This is the driven toothed pulley of a robot's elbow drive. A 5M belt, 9 mm wide, comes from a 20-tooth pulley on the motor, and the shaft must turn 1.1 times slower than the motor.

The reducer's shaft is 14 mm in diameter. From its free end:
- the belt's middle runs at 14.5 mm;
- the reducer's case begins at 22 mm;
- a key 5 mm wide, which stands 2 mm out of the shaft, lies from 3 to 17 mm;
- opposite the key, a flat 0.5 mm deep runs from 1.5 to 6.5 mm, between two shoulders.

The motor's pulley keeps the belt from running off toward the case. Yours must guard the other side. The belt is already hanging in place when the pulley is slid on from the free end.

The shaft takes about 1.1 N m at peak, before losses, and runs at up to 5,200 rpm. It must not work loose endwise. Make it for 1,500 arms a year, one in each.

A ratio of 1.1 to a 20-tooth pulley means 22 teeth. I turn the blank from 6061-T6, mill the tooth gaps, and broach a 5 mm keyway that reaches 9.3 mm from the axis.

The teeth are 11 mm wide for the 9 mm belt. One rim, 38.9 mm across and 1.5 mm thick, stands on the outer side. The inner side is open, so the pulley slides straight into the hanging belt, and it ends 2 mm short of the reducer's case.

The key carries the torque: 1.1 N m at a radius of 7 mm is about 160 N. An M4 set screw holds the pulley endwise, and goes in with threadlocker so that the reversing drive can't shake it loose. The shaft's flat lies outside the belt's track, so the screw gets a hub of its own, 26 mm across and 7 mm long. It sits 4 mm from the shaft's end, in the middle of the flat, with 0.5 mm to each shoulder. The hub gives it 6 mm of thread and ends 0.5 mm before the shaft does.

The model, in CadQuery:

```python
"""Driven pulley of the elbow (J3). z = 0 is its inner face, 20 mm from the shaft's free end; z points toward that end."""

import math
import cadquery as cq

# HTD pulley: teeth from z = 0, then one rim, then the hub. The two rims of a drive face each other.
teeth, pitch, bore = 22, 5, 14
set_screw_d = 4
hub_d, hub_l = 26, 7

cord = 0.57  # from the tips to the pitch line
groove_d, depth = 3.2, 2.15
width, rim_t, rim_h = 11, 1.5, 2.5
flare = (5, 1.5)  # of a groove's mouth: diameter, centre above the tips

key_width, key_depth = 5, 2.3  # DIN 6885 A by shaft: width, depth in hub

pitch_radius = teeth * pitch / math.tau
tip_radius = pitch_radius - cord
rim_radius = tip_radius + rim_h
top = width + rim_t
end = top + hub_l
set_screw_height = top + hub_l / 2

# The blank, as wide as its rim.
c = 0.3
blank = (
    cq.Workplane("XZ")
    .polyline([
        (bore / 2, c),
        (bore / 2 + c, 0),
        (rim_radius, 0),
        (rim_radius, top),
        (hub_d / 2, top),
        (hub_d / 2, end),
        (bore / 2 + c, end),
        (bore / 2, end - c),
    ])
    .close()
    .revolve(360, (0, 0, 0), (0, 1, 0))
)
above_tips = cq.Workplane("XY").circle(tip_radius + 2 * rim_h).circle(tip_radius).extrude(width)

# tooth gaps
gaps = (
    cq.Workplane("XY")
    .polarArray(tip_radius - depth + groove_d / 2, 0, 360, teeth)
    .circle(groove_d / 2)
    .extrude(width)
)

# flare the gaps
flares = (
    cq.Workplane("XY")
    .polarArray(tip_radius + flare[1], 0, 360, teeth)
    .circle(flare[0] / 2)
    .extrude(width)
)

# set screw
set_screw = (
    cq.Workplane("YZ", origin=(-hub_d / 2, 0, set_screw_height))
    .circle(set_screw_d / 2)
    .extrude(hub_d / 2)
)

# keyway
reach = bore / 2 + key_depth
keyway = cq.Workplane("XY").box(reach, key_width, end, centered=(False, True, False))

result = blank.cut(above_tips).cut(gaps).cut(flares).cut(set_screw).cut(keyway)
```
